Above the top impeller of our immersion pump, the shaft runs on through two empty stage rings to the seal. This spacer keeps the impeller at its height there and passes on the clamping force of the shaft nut, 3.1 kN.

Measure down from the underside of the stop washer, which is the spacer's upper seat. The impeller's back plate, its lower seat, is 54.2 mm below. The stainless 304 shaft between them is 12 mm, with two flats 8.5 mm apart.

A fixed guide plate with a 17.5 mm hole surrounds the spacer 50 mm down. Two fixed 33 mm eyes surround it 14 and 41 mm down, and 60 L/min of coolant rises through them. The spacer turns with the shaft at 3,440 rpm, in emulsion at up to 60 °C. Plan on 6,000 a year.

A plain tube does this job: 16 mm outside, 12.1 mm in the bore and 54.2 mm long. I turn it from stainless 304 tube, so only a light cut is needed in the bore. It expands with the 304 shaft, so in warm coolant it takes nothing from the clamping.

The outside is limited by the guide plate. At 16 mm, 0.75 mm is left all round in its 17.5 mm hole. In the 33 mm eyes a ring 8.5 mm wide stays open, and 60 L/min rises through it at about 1.5 m/s.

The section is 86 mm², so the clamping force gives 3,100 / 86 = 36 MPa, far below the yield of 304.

The bore has 0.05 mm of play on each side and slides over the shaft's flats. Both ends are faced square, because a slanted end would bend the shaft when the nut is tightened.

CAD program (CadQuery, mm):

```python
"""Long sleeve. Z = 0 is its lower end, on the impeller's back plate; Z runs up to the stop washer at 54.2."""

import cadquery as cq

STACK_Z = 52
STOP_Z = 169
PITCH = 27
RINGS = 5
SPIGOT_H = 8
SHEET = 0.8
CHAMBER_T = 1
STAGES = 3
BACK_Z = 13
SLEEVE_D = 16
SLEEVE_BORE = 12.1
STOP_T = 2
SHOULDERS = [STACK_Z + k * PITCH for k in range(RINGS)]
DECKS = [z - SPIGOT_H + CHAMBER_T for z in SHOULDERS[:STAGES]]
BACKS = [z + BACK_Z for z in DECKS]
LONG_SLEEVE_L = STOP_Z - STOP_T - BACKS[-1] - SHEET

result = (
    cq.Workplane("XY")
    .circle(SLEEVE_D / 2)
    .circle(SLEEVE_BORE / 2)
    .extrude(LONG_SLEEVE_L)
)
```
